In each grip of a toy remote, a long coil spring draws a sliding jaw onto the user's phone. It needs a support along its length, and something to push against at its fixed end. Measure from the face of the fixed post, y 0; all sizes in mm.

- Spring: 6.5 outside, 5.6 inside, from y 1.2 to 59 at rest. The jaw squeezes it by up to 46, from 1 N to 6 N.
- Post: 4 wide, centred on the spring's axis.
- Jaw: its end bar lies from y 59 to 61 at rest and moves toward the post. A notch in it, 4.3 wide, lets the support through.
- Before the grip is closed, two shoulders of the jaw, 4.6 apart and just behind y 0, must hold piece and spring together.
- Room: 3.5 all round the axis; the grip's end wall is at y 64.

Yearly need: 400,000.

A spring 58 mm long and 6.5 mm across buckles when squeezed, so a rod must run through all of it. I make rod and head in one piece: a steel pin with a pressed-on collar would be stronger, but 6 N does not ask for it. ABS, moulded with the parting through the axis, is enough.

The rod is 4 mm thick. That leaves 0.8 mm inside the coils and 0.15 mm a side in the bar's notch. It ends at y 61.5, half a millimetre beyond the bar at rest, so the bar never loses it and its tip stays clear of the end wall. A 0.5 mm chamfer there helps the spring on.

The head is 6.5 mm across, like the spring, and 1.2 mm thick. It covers the post and also reaches over both shoulders, so jaw, spring and guide can be handled as one unit before the grip is closed.

The part in CadQuery (millimetres):

```python
"""Spring guide. Lies along y, with the back of its head on the origin."""

import cadquery as cq

WALL = 1.2
GRIP_MOUTH = -50
SLIDER_END = 14
GUIDE, GUIDE_SEAT = 4, GRIP_MOUTH + 3  # the rod in the jaw's spring, and the post that its head bears on
JAW_SPRING = 6.5


# The normal of XZ is -y, so lengths along +y are negative.
result = (
    cq.Workplane("XZ")
    .circle(GUIDE / 2)
    .extrude(-(SLIDER_END + 0.5 - GUIDE_SEAT))
    .faces(">Y")
    .edges()
    .chamfer(0.5)
    .union(cq.Workplane("XZ").circle(JAW_SPRING / 2).extrude(-WALL))
)
```
